We need the flat platform of a small balancing robot. The same piece serves as lower and upper platform; 4,000 a year, used indoors.

From its centre, x along the axle:
- Posts, 4 mm hexagon, M2.5 screws: (±37, ±22).
- Drive brackets below, M2.5 screws: (±27, ±7.25).
- Boards with M2 screws: 62 × 31.5 centred, plus (0, ±15.75); 49 × 42 centred on (8.5, 0); and 39 × 37.5 centred, with a little adjustment along x.
- A 15 mm strap passes down at y = ±22.5, round a battery.
- Two lead plugs, 13.8 × 5, pass through the middle one after the other, the second beside the first one's flat lead, 0.9 thick.

The tyres' inner faces are 91 apart; depth is limited to 60. Bare circuit boards may touch the platform. In a drop, each wheel pushes up with 120 N at x = ±53.5, against weight that bears on the platform at about x = ±27.

Bare boards may touch it, so it has to insulate. I use 3 mm FR4 without copper, milled with all its openings in one clamping; nothing in it needs a mould.

At 80 × 50 mm with R2 corners it stays clear of the tyres and leaves 1.65 mm outside each post hole. The post holes are 2.7 mm, which places the posts closely; the bracket holes are 2.9 mm, to let the drives settle. Board holes are 2.4 mm. The 39 × 37.5 pattern gets slots 3.6 mm long for its adjustment.

The strap slots are 17 × 2.4 mm. The middle opening is 16.5 × 7 mm: a 5 mm plug and a 0.9 mm lead pass together.

In the drop the bending moment is 120 × (53.5 − 27) = 3,180 N mm. Across the middle, 33.4 mm of width is left, which gives 63 MPa. At the edges of the 2.4 mm holes the stress about doubles, to some 126 MPa. Acrylic breaks near 70 MPa; that is 1.8 times what it bears, and it would crack there. Hence the FR4: it insulates as well, and breaks in bending only above 300 MPa, 2.4 times the stress at the holes. A drop test must still settle it.

The part in CadQuery (millimetres):

```python
"""Deck."""

import cadquery as cq

DECK_L, DECK_W, DECK_T, DECK_R = 80, 50, 3, 2  # FR4 without copper; acrylic would crack in a drop
POST_GRID = (74, 44)
M25_CLOSE = 2.7
M25_CLEAR = 2.9
BRACKET_GRID = (54, 14.5)
SPARE_D = 2.4  # holes for the user's boards
SPARE_ROW = (31, 31.5)
SPARE_GRID, SPARE_SHIFT = (49, 42), 8.5
SHORT_SLOT_L, SHORT_SLOT_GRID = 3.6, (39, 37.5)
STRAP_SLOT_L, STRAP_SLOT_SPAN = 17, 45
OPENING_L, OPENING_W = 16.5, 7  # for the leads' plugs; the second passes with the first lead held against the front wall

deck = (
    cq.Workplane("XY")
    .box(DECK_L, DECK_W, DECK_T, centered=(True, True, False))
    .edges("|Z")
    .fillet(DECK_R)
    .faces(">Z")
    .workplane(origin=(0, 0, DECK_T))
    .slot2D(OPENING_L, OPENING_W)
    .cutThruAll()
    .pushPoints([(0, -STRAP_SLOT_SPAN / 2), (0, STRAP_SLOT_SPAN / 2)])
    .slot2D(STRAP_SLOT_L, SPARE_D)
    .cutThruAll()
    .rarray(*SHORT_SLOT_GRID, 2, 2)
    .slot2D(SHORT_SLOT_L, SPARE_D)
    .cutThruAll()
    .rarray(*POST_GRID, 2, 2)
    .hole(M25_CLOSE)
    .rarray(*BRACKET_GRID, 2, 2)
    .hole(M25_CLEAR)
    .rarray(*SPARE_ROW, 3, 2)
    .hole(SPARE_D)
    .center(SPARE_SHIFT, 0)
    .rarray(*SPARE_GRID, 2, 2)
    .hole(SPARE_D)
)

result = deck
```
